When a low floor robot meets a rounded door sill of 8 mm, something has to lift its nose before the swivelling caster arrives. This part does that, pushed by the wheels with up to 9 N, also sideways. From the robot's centre and the floor, the chassis underside is at z 12, with holes for 2.2 mm screws at x ±13.5, y 113.8. A sensor looks straight down through windows between x ±5.4 and y 117.5 to 122.5 and must not be covered. The caster's well has a radius of 17.7 about y 93.5. In its charging dock the robot's nose enters a slot 22 wide in a plate 5.5 high; the slot ends at y 121. Grit and wet floors are usual, and 100,000 robots are made a year.

The sensor's view splits the part into two runners, one on each side at x ±7.5. They are 2.2 thick, which leaves 1 mm to the windows and keeps them well inside the dock's slot.

Each runner is 20 long. Its lower edge rises from z 3 at the rear to z 10.4 at the front, a slope of 21 degrees, so an 8 mm sill meets a ramp and not a face. Where the slot ends, the ramp is already about 1 mm above the dock's plate.

A bar 5 wide and 1.8 thick joins the runners behind the windows and just ahead of the caster's well, and takes both screws. A sideways push of 9 N at the foot bends a runner where it leaves the bar: 9 × 7.2 / 3.9 = 17 MPa. Acetal bears that easily, and it slides and wears well on stone and metal. The piece is moulded without slides, parted on the face that lies on the chassis.

CAD program (build123d, mm):

```python
"""Nose skid. Two runners, one on each side of the nose's drop sensor."""

from math import radians, tan
from build123d import *

SIDES = (1, -1)  # right, left
DRAFT = 0.6
CLEAR_22 = 2.4
UNDER_Z = 12.0
BELLY_Z = 10.2  # underside of the bar
SKID_X, SKID_Y, SKID_L, SKID_Z, SKID_T = 7.5, 120.5, 20.0, 3.0, 2.2  # two ramps of 21 degrees lift the nose onto a sill
SKID_SCREWS = [(s * 13.5, 113.8) for s in SIDES]


def lean(height, angle=DRAFT):
    return height * tan(radians(angle))


def both(x, y):
    return [(s * x, y) for s in SIDES]


class Pad(BasePartObject):
    """A sketch, extruded with draft."""

    def __init__(self, sketch, z0, z1, draft=DRAFT, mode=Mode.ADD):
        solids = [Solid.extrude(face.moved(Pos(0, 0, z0)), (0, 0, z1 - z0)) for face in sketch.faces()]
        if draft:
            root = Plane((0, 0, z0), z_dir=(0, 0, z1 - z0))
            solids = [s.draft([f for f in s.faces() if abs(f.normal_at().Z) < 0.5], root, draft) for s in solids]
        super().__init__(Compound(solids), mode=mode)


class Post(BasePartObject):
    """A round boss, pin or hole."""

    def __init__(self, d, z0, z1, draft=DRAFT, mode=Mode.ADD):
        root, height = Plane((0, 0, z0), x_dir=(1, 0, 0), z_dir=(0, 0, z1 - z0)), abs(z1 - z0)
        solid = Solid.make_cone(d / 2, d / 2 - lean(height, draft), height, root) if draft else Solid.make_cylinder(d / 2, height, root)
        super().__init__(solid, mode=mode)


class Bore(Post):
    """A plain hole, left by a straight core pin."""

    def __init__(self, d, z0, z1):
        super().__init__(d, z0, z1, 0, Mode.SUBTRACT)


class Block(Pad):
    """A rib, lug or pocket, x by y, with corners of radius r."""

    def __init__(self, x, y, z0, z1, r=0.0, draft=DRAFT, mode=Mode.ADD):
        super().__init__(oblong(x, y, r), z0, z1, draft, mode)


class Prism(BasePartObject):
    """A section (x, z), extruded along Y about its middle."""

    def __init__(self, section, width, mode=Mode.ADD):
        super().__init__(Solid.extrude(Plane.XZ.offset(width / 2) * outline(section).face(), (0, width, 0)), mode=mode)


def outline(points):
    with BuildSketch() as sketch:
        Polygon(*[p[:2] for p in points], align=None)
        for x, y, r in (p for p in points if len(p) > 2):
            fillet(sketch.vertices().sort_by_distance((x, y, 0))[0], r)
    return sketch.sketch


def oblong(x, y, r=0.0):
    with BuildSketch() as sketch:
        if r >= y / 2:
            SlotOverall(x, y)
        elif r:
            RectangleRounded(x, y, r)
        else:
            Rectangle(x, y)
    return sketch.sketch


def bar(a, b, width):
    """A web with round ends from a to b."""
    with BuildSketch() as sketch:
        SlotCenterPoint(((a[0] + b[0]) / 2, (a[1] + b[1]) / 2), b, width)
    return sketch.sketch


half = SKID_L / 2
with BuildPart() as skid:
    with Locations(*both(SKID_X, SKID_Y)):
        Block(SKID_T, SKID_L, UNDER_Z, SKID_Z)
    with Locations(Pos(0, SKID_Y) * Rot(0, 0, 90)):
        Prism([(-half, SKID_Z + 1), (1 - half, SKID_Z + 0.05), (half, BELLY_Z + 0.2), (half, 0), (-half, 0)], 3 * SKID_X, Mode.SUBTRACT)
    Pad(bar(*SKID_SCREWS, 5), UNDER_Z, BELLY_Z, 0)
    with Locations(*SKID_SCREWS):
        Bore(CLEAR_22, BELLY_Z, UNDER_Z)

result = skid.part
```
